If a limit signal fails, the loaded carriage of a linear slide runs into a pair of these at 500 mm/s, and the pair has to take 15 J within 7.5 mm. Each sits on a flat metal face with one M3 thread and is struck squarely by another flat face, which at one end of the slide has an open 5.5 mm hole opposite each bumper, centred 3 mm from the bumper's axis. Neighbouring screw heads leave a room 14.7 mm across, centred on the thread. In an ordinary emergency stop the carriage comes to 15.1 mm from the mounting face and must touch nothing. The rooms are dry and heated; with four in each slide, 4,000 are needed a year.

Each bumper takes 7.5 J over 7.5 mm, a mean force of 1,000 N. A steel spring for that would hardly fit in 14.7 mm and would throw the carriage back. A block of polyurethane, 95 Shore A, does it and damps as well. I use nearly all the room: 14 mm in diameter and 14.8 mm long, crushed to about half its length. The ring around its bore narrows to about 109 mm² near the struck end, so the mean stress there is 9 MPa. Crushed that far, it swells against the neighbouring screw heads, so the crush curve is still to be tested, also against a face with the 5.5 mm hole: there about 12 mm² of the ring meets no metal, and the other 97 mm² bear 10 MPa.

The M3 screw's head sits at the bottom of a 6.2 mm bore, on a 3 mm floor, well below the crushed length, so the carriage doesn't reach it. At 4,000 a year a simple two-plate mould pays. Both the outside and the bore have 1° of draft for it, and the struck edge is rounded 0.5 mm. In an emergency stop the carriage would stay only 0.1 mm clear of a bumper 15 mm long, and a moulding like this varies by about 0.2 mm either way, so some would be touched. I therefore tolerance the length 15 +0/−0.4 mm and have the mould cut for 14.8 mm, the length in the model below; even the longest bumper then stays 0.1 mm clear.

The part in OpenSCAD (millimetres):

```openscad
// Bumper.

$fn = 96;
eps = 0.01;

clear_3 = 3.4;
bumper_d = 14;
bumper_l = 14.8;  // length 15 +0/-0.4, drawn at its middle
bumper_floor = 3;
bumper_bore = 6.2;
bumper_draft = 1;
bumper_fillet = 0.5;

lean = tan(bumper_draft);

// Drafted body with its top edge rounded
module body() {
    steps = 24;
    z = bumper_l - bumper_fillet;
    x = bumper_d / 2 - lean * z - bumper_fillet / cos(bumper_draft);
    rotate_extrude()
        polygon(concat(
            [[0, 0], [bumper_d / 2, 0]],
            [for (i = [0 : steps])
                let (a = bumper_draft + (90 - bumper_draft) * i / steps)
                [x + bumper_fillet * cos(a), z + bumper_fillet * sin(a)]],
            [[0, bumper_l]]
        ));
}

// Hole of diameter d at z = 0, widening upwards
module drafted_hole(d, below = 0) {
    translate([0, 0, -below])
        cylinder(h = bumper_l + below,
                 r1 = d / 2 - lean * below,
                 r2 = d / 2 + lean * bumper_l);
}

difference() {
    body();
    translate([0, 0, bumper_floor])
        drafted_hole(bumper_bore);
    // stops inside the bore's open top
    translate([0, 0, 0])
        cylinder(h = bumper_l + eps,
                 r1 = clear_3 / 2,
                 r2 = clear_3 / 2 + lean * (bumper_l + eps));
    drafted_hole(clear_3, below = eps);
}
```
